The loose jaw of a cord grip: it presses two cables against a fixed jaw so that a 50 N pull never reaches the wires inside a motor.

Set the origin on the housing's top, on the line of the cables, with y rearward and z up. An 8 mm cable stands at x 5.7 and a 6.5 mm cable at x -6.4. The fixed jaw fills the side behind y 0 and has a hole for a 2.2 mm tapping screw on the axis x -0.7, z 6. The screw is 9.5 mm long with a 4.2 mm head, and needs at least 5 mm in that jaw.

Below z 3.8 the unjacketed cores fan out, in two groups kept apart by a wall 1.2 mm thick at x -2.5; continue it. A rubber bush lies on top at z 8.3. The cover leaves a pocket 22.6 x 11.8 mm round both jaws, centred on the origin, with corners of radius 1.6 mm. A step at its top, at z 8.5, laps over the jaws' rim and holds them down when a cable is pulled.

Quantity: 10,000 a year.

One screw has to squeeze both cables, so it passes between them. About 5 mm of plastic lies between the two seats there, and the 2.4 mm hole leaves roughly 1.3 mm on each side.

The jaw is 22.4 mm wide and 5.8 mm deep, which fits the cover's pocket with 0.1 mm to spare. Each half seat is 0.1 mm under the jacket's radius, with two ribs that bite 0.45 mm. Behind the larger cable 1.9 mm of wall remains.

A recess 4.8 mm wide lets the screw's head down to y -4, inside the outline. The screw then holds 5.5 mm in the fixed jaw.

Below the seats the clamp stands on three narrow legs. The middle one carries the dividing wall on as far as y -4, level with the front of the larger jacket; there the screw's recess cuts it off, 1.8 mm short of the jaw's outer face. The cores pass between the legs. PBT-GF30 V0 is moulded with the parting at the jaw's face, so the screw hole needs no slide.

The model, in build123d:

```python
"""Cable clamp. The loose jaw of the cord grip. It stands on three legs, of which the middle one carries the fixed jaw's dividing wall on."""

from build123d import *

BOARD_SCREW_HOLE = 2.4
MOTOR_CABLE_D, MOTOR_CABLE_X = 8, 5.7
SIGNAL_CABLE_D, SIGNAL_CABLE_X = 6.5, -6.4
CABLE_HOLES = ((MOTOR_CABLE_X, MOTOR_CABLE_D), (SIGNAL_CABLE_X, SIGNAL_CABLE_D))
BUSH_Z = 8.3
BASE_W = 22.7
BASE_WALL = 1.2
DIVIDER_X = -2.5  # the wall between the power cores and the signal cores
JAWS, JAW_Z = (22.4, 11.6, 1.5), 3.8  # the cord grip, closed: length, width, corner radius, and its underside
JAW_SQUEEZE, JAW_BITE, JAW_RIB_ZS = 0.1, 0.45, (5.1, 7)  # into each jacket, a side: by the seat, and by its two ribs
CLAMP_SCREW_AT = (-0.7, -4, 6)
CLAMP_RECESS = 4.8


def level(z):
    return Plane.XY.offset(z)


def turned(points, rounds=()):
    """A section of (radius, z) points to revolve; rounds gives (index, radius) of rounded corners."""
    with BuildSketch(Plane.XZ) as section:
        Polygon(*points, align=None)
        for k, r in rounds:
            fillet(section.vertices().sort_by_distance((*points[k], 0))[0], r)
    return section.sketch


def jaws_outline(z, play=0):
    with BuildSketch(level(z)) as outline:
        RectangleRounded(JAWS[0] + 2 * play, JAWS[1] + 2 * play, JAWS[2] + play)
    return outline.sketch


def jacket_seats():
    """The two bores of the closed cord grip, each with two ribs that bite into its jacket."""
    with BuildPart() as seats:
        for x, d in CABLE_HOLES:
            seat, crest = d / 2 - JAW_SQUEEZE, d / 2 - JAW_BITE
            ribs = [p for z in JAW_RIB_ZS for p in ((seat, z - 0.6), (crest, z - 0.25), (crest, z + 0.25), (seat, z + 0.6))]
            with BuildPart(mode=Mode.PRIVATE) as bore:
                revolve(turned([(0, JAW_Z), (seat, JAW_Z), *ribs, (seat, BUSH_Z), (0, BUSH_Z)]), Axis.Z)
            with Locations((x, 0)):
                add(bore.part)
    return seats.part


def clamp_hole(d, start, end):
    """A cored hole on the clamp screw's axis, which narrows from y = start to y = end."""
    with BuildPart() as hole:
        with BuildSketch(Plane.XZ.offset(-start)):
            with Locations((CLAMP_SCREW_AT[0], CLAMP_SCREW_AT[2])):
                Circle(d / 2)
        extrude(amount=start - end, taper=0.5)
    return hole.part


x, seat, z = CLAMP_SCREW_AT
with BuildPart() as clamp:
    with BuildSketch(Plane.XZ) as face:
        Rectangle(JAWS[0], BUSH_Z, align=(Align.CENTER, Align.MIN))
        Rectangle(BASE_W - 2 * BASE_WALL - 0.6, JAW_Z, align=(Align.CENTER, Align.MIN), mode=Mode.SUBTRACT)
        with Locations((DIVIDER_X, 0)):
            Rectangle(BASE_WALL, JAW_Z, align=(Align.CENTER, Align.MIN))
    extrude(face.sketch, amount=JAWS[1] / 2, taper=0.5)
    extrude(jaws_outline(0), amount=BUSH_Z, mode=Mode.INTERSECT)
    add(jacket_seats(), mode=Mode.SUBTRACT)
    with BuildSketch(Plane.XZ.offset(-seat)) as recess:
        with Locations((x, z)):
            Rectangle(CLAMP_RECESS, 2 * BUSH_Z)
    extrude(recess.sketch, amount=JAWS[1] / 2, taper=-5, mode=Mode.SUBTRACT)
    add(clamp_hole(BOARD_SCREW_HOLE, 0, seat), mode=Mode.SUBTRACT)

result = clamp.part
```
